A toy car is dressed with short lengths of mock ribbed hose in many places. One piece should serve them all.

- Needed: 400,000 a year in yellow, and a further 200,000 in blue for the car's arms.
- Every place offers a flat seat with two holes of 2.4 mm, 8 mm apart. Some are closed at the bottom, 2.1 mm deep.
- The tightest seat is a strip 5.2 mm wide between a slot and a raised panel, with other trim 10 mm to either side of the middle. On the arms the head of a mock strut comes closer at one end, 8 mm from the middle.
- Only the top and sides are seen. No load beyond handling.
- Either end may point either way.

Since only the top and sides show, a half-round with a flat back does the job of a full hose. It leaves a simple two-part mould without slides, which can hold many cavities, as these numbers deserve. ABS coloured through needs no paint, and the same mould runs both colours.

The piece is 14.4 mm long and 4.4 mm wide, so it fits the 5.2 mm strip and stays clear of the trim at its ends. The core is 3.8 mm wide and 2.8 mm high with rounded edges. Five ribs, 1.1 mm wide and 2.2 mm apart, stand up to 3.2 mm and make it read as a corrugated hose.

Two pegs of 2.3 mm, 8 mm apart, are 2 mm long, so they don't touch bottom in the closed holes and the back sits flat. They are glued. The shape is the same from both ends, so it can't be fitted the wrong way round.

CAD program (OpenSCAD, mm):

```openscad
// Trim hose. A ribbed half-round hose along x, on two pegs.

$fn = 96;
eps = 0.01;

DRAFT = 1.0;
PEG = 2.3;
HOSE_L = 15;
HOSE_D = 4.4;
HOSE_PEGS = 8;

PEG_H = 2;
RIB_W = 1.1;
RIB_H = 3.2;

half = (HOSE_L - HOSE_D) / 2;

// Half a section, r wide at its foot, narrowing by the taper; its top corner is rounded by edge.
module profile(r, h, edge, taper = DRAFT) {
    steps = $fn / 4;
    y = h - edge;
    x = r - y * tan(taper) - edge / cos(taper);
    polygon(concat(
        [[0, 0], [r, 0]],
        [for (i = [0:steps])
            let (a = taper + (90 - taper) * i / steps)
            [x + edge * cos(a), y + edge * sin(a)]],
        [[0, h]]
    ));
}

module bar(length, w, h, edge) {
    hull()
        for (x = [-length / 2, length / 2])
            translate([x, 0, 0])
                rotate_extrude()
                    profile(w / 2, h, edge);
}

// A rib across the hose, rounded along x and drafted on all four sides.
module rib(w, d, h, edge) {
    low = w / 2 + eps * tan(DRAFT);
    high = w / 2 - (h + eps) * tan(DRAFT);
    intersection() {
        rotate([90, 0, 90])
            linear_extrude(height = 2 * w, center = true)
                hull() {
                    profile(d / 2, h, edge);
                    mirror([1, 0]) profile(d / 2, h, edge);
                }
        rotate([90, 0, 0])
            linear_extrude(height = 2 * d, center = true)
                polygon([[-low, -eps], [low, -eps], [high, h + eps], [-high, h + eps]]);
    }
}

module peg(h, d = PEG) {
    translate([0, 0, eps])
        mirror([0, 0, 1])
            rotate_extrude()
                profile(d / 2, h + eps, 0.4, taper = 0);
}

union() {
    bar(2 * half, HOSE_D - 0.6, 2.8, 1.6);
    for (x = [-4.4, -2.2, 0, 2.2, 4.4])
        translate([x, 0, 0])
            rib(RIB_W, HOSE_D, RIB_H, 1.9);
    for (x = [-HOSE_PEGS / 2, HOSE_PEGS / 2])
        translate([x, 0, 0])
            peg(PEG_H);
}
```
